Three posts hold the sheet-metal cover of a flail mower's belt drive out from the head's 6 mm steel side plate. The cover is 2 mm thick, its inner face lies 97 mm from the plate, and an M8 x 16 bolt with a 1.6 mm washer holds it at each post. Measured from the rotor's axis, the posts stand 100 mm back and 58 up, 178 back and 66 up, and 62 back and 88 down. Each passes through an 18 mm hole in a back plate near its foot, and the belts run as close as 18 mm to a post's centre. Hirers will step on the cover, so one post may have to carry 750 N at its outer end. Yearly need: 600, in wet grass and flying grit.

A post here is a short cantilever. A foot on the cover gives 750 x 97 = 73 N m where it meets the side plate. Bright round bar of 16 mm has a section modulus of 402 mm³, so the stress is 181 MPa, under S235's 235. A 14 mm bar would reach 270 and bend.

Sixteen millimetres also passes the 18 mm hole with 1 mm all round and leaves 10 mm to the nearest belt. I use S235 because the post is welded to the plate.

The bar is faced to 97 mm, which sets the cover's distance without shims. The outer end is tapped M8, 18 mm deep; the bolt enters 12.4 mm, so it cannot bottom before the cover is tight. Both ends have a 0.5 mm chamfer. The post is powder coated together with the head.

CAD program (CadQuery, mm):

```python
"""Guard post."""

import cadquery as cq

HEAD_X = 400
PLATE_T = 6
PLATE_X = HEAD_X + PLATE_T
GUARD_T = 2
GUARD_X = -505
POST_D = 16
POST_THREAD = 18
POST_L = -GUARD_X - GUARD_T - PLATE_X

result = (
    cq.Workplane("XY")
    .circle(POST_D / 2)
    .extrude(POST_L)
    .edges("%CIRCLE")
    .chamfer(0.5)
    .faces(">Z")
    .workplane(origin=(0, 0, POST_L))
    .hole(8, POST_THREAD)
)
```
